This part presses a Peltier module and a silver sample block onto a heat sink, through 337,500 cycles between 55 and 95 °C. Origin: on the sink's top under the middle of the module, 5 mm in front of the top's own middle; y rearward.

- Module and block base: 50 x 50 mm, up to z = 5.2.
- PEEK bezel on the block: 47.7 x 44.2 mm, top at 14.2. Press on its rim, outside its 41.5 x 38 mm window.
- Posts: 5 mm, at (±46, ±35), heads at z = 20. Each carries a 9.5 mm spring giving 219 N at 12 mm length.
- Motors: 20 x 12 x 10 mm, axes at z = 8.6, running outward from (31, -16.5) and (-31, 16.5). Foam lifts them; 6 mm magnets link them to the block.
- Cut-out: 12 x 3 mm, y = 21 to 24, up to z = 11.
- Leads: rearward at x = 0 and ±18; rightward at y = 5; outward from the motors' outer ends.
- Lid's guide pin: 3 mm, at (-12, 26), 8 mm proud.
- A flat seal lies on top, at 15.4.

1,000 yearly.

The springs press with 4 x 219 = 876 N for years beside a hot block. A plastic frame would creep and lose that force, so I mill it from 6061-T6 plate and anodise it black.

The plate is 110 x 82 mm and reaches from 2 to 15.4 mm above the sink. A lip round the 41.5 x 38 mm window bears on the bezel. It is 1.2 mm thick, all that fits between bezel and seal. Spread over its 185 mm root, the load is 4.7 N/mm. Even acting at the window's edge, 3.2 mm out, it gives 4.7 x 3.2 x 6 / 1.2² = 63 MPa, far below yield.

The bezel's recess has 0.1 mm play a side, so it centres the block. The corners drop to 8 mm, which gives the springs their 12 mm.

Rooms for module, motors, magnets, cut-out and leads all open downward, so the frame lowers over them and its top stays closed for the seal. The pin is pressed 6 mm deep into a 2.97 mm hole. A shallow dimple marks well A1.

The model, in CadQuery:

```python
"""Clamp frame. Of metal, as a plastic would creep under the springs; the lip round its window presses on the bezel, which centres the block."""

import cadquery as cq

PAD, PELTIER, PELTIER_T, BASE_T = 0.2, 50, 3.8, 1
BLOCK_L = 45.5
BLOCK_W = 42
BLOCK_H = 7.5
BLOCK_LOW = 2 * PAD + PELTIER_T + BASE_T
PADDLE_Y = 16.5
PADDLE_Z = 3.4
MOTOR_X, MOTOR_L, MOTOR_W, MOTOR_H, SENSOR_Y = 31, 20, 12, 10, 5
CLAMP_L = 110
CLAMP_W = 82
CLAMP_LOW = 2
CLAMP_EAR = 8
CLAMP_TOP = 15.4
CLAMP_LEDGE = BLOCK_LOW + 1
WINDOW_L = BLOCK_L - 4
WINDOW_W = BLOCK_W - 4
BEZEL_L = BLOCK_L + 2.2
BEZEL_W = BLOCK_W + 2.2
BEZEL_T = 1.5
PILOT_X = -12
PILOT_Y = 26
PILOT_D = 3
PILOT_HOLE = 2.97
PILOT_DEPTH = 6


def four(x, y):
    return [(a, b) for a in (x, -x) for b in (y, -y)]


CLAMP_POSTS = four(46, 35)
PILOT = (PILOT_X, PILOT_Y)


def prism(start, end, a, b, r):
    """Extrudes the rectangle between two corners; r rounds it."""
    return (
        cq.Workplane("XY", origin=((a[0] + b[0]) / 2, (a[1] + b[1]) / 2, start))
        .rect(abs(b[0] - a[0]), abs(b[1] - a[1]))
        .extrude(end - start)
        .edges("|Z")
        .fillet(r)
    )


def slab(length, width, start, end, r):
    return prism(start, end, (-length / 2, -width / 2), (length / 2, width / 2), r)


CLAMP_ROOMS = [  # open from below: opposite corners and ceiling
    ((-PELTIER / 2 - 0.5, -PELTIER / 2 - 0.5), (PELTIER / 2 + 0.5, PELTIER / 2 + 0.5), CLAMP_LEDGE),
    ((-BEZEL_L / 2 - 0.1, -BEZEL_W / 2 - 0.1), (BEZEL_L / 2 + 0.1, BEZEL_W / 2 + 0.1), BLOCK_LOW + BLOCK_H + BEZEL_T),
    *[((x - 2.5, 15), (x + 2.5, CLAMP_W / 2 + 4), CLAMP_LEDGE) for x in (18, -18)],
    ((-8, 15), (8, 27), CLAMP_TOP - 2.5), ((-2.5, 15), (2.5, CLAMP_W / 2 + 4), BLOCK_LOW + PADDLE_Z + 1.5),
    ((18, SENSOR_Y - 2.5), (CLAMP_L / 2 + 4, SENSOR_Y + 2.5), BLOCK_LOW + PADDLE_Z + 2.5),
    *[((s * a, s * (-PADDLE_Y - half)), (s * b, s * (half - PADDLE_Y)), BLOCK_LOW + PADDLE_Z + rise) for s in (1, -1) for a, b, half, rise in (
        (18, CLAMP_L / 2 + 4, 3.6, 3.6), (MOTOR_X - 0.05, MOTOR_X + MOTOR_L + 0.8, MOTOR_W / 2 + 0.3, MOTOR_H / 2))]]
SPRING_SEATS = [((s * 39, t * 28), (s * (CLAMP_L / 2 + 5), t * (CLAMP_W / 2 + 5))) for s in (1, -1) for t in (1, -1)]
A1_MARK = (-18, 24)

clamp = slab(CLAMP_L, CLAMP_W, CLAMP_LOW, CLAMP_TOP, r=4)
clamp = clamp.cut(slab(WINDOW_L, WINDOW_W, CLAMP_LOW, CLAMP_TOP, r=1.6))
for a, b, ceiling in CLAMP_ROOMS:
    clamp = clamp.cut(prism(CLAMP_LOW, ceiling, a, b, r=1.6))
for a, b in SPRING_SEATS:
    clamp = clamp.cut(prism(CLAMP_EAR, CLAMP_TOP, a, b, r=4.5))

top = cq.Workplane("XY", origin=(0, 0, CLAMP_TOP))
ear = cq.Workplane("XY", origin=(0, 0, CLAMP_EAR))
clamp = clamp.copyWorkplane(top).pushPoints([PILOT]).hole(PILOT_HOLE, PILOT_DEPTH)
clamp = clamp.copyWorkplane(top).pushPoints([PILOT]).hole(PILOT_D - 0.3, PILOT_DEPTH + 1)
clamp = clamp.copyWorkplane(top).pushPoints([A1_MARK]).hole(3, 0.5)
clamp = clamp.copyWorkplane(ear).pushPoints(CLAMP_POSTS).hole(5.2, 8)

result = clamp
```
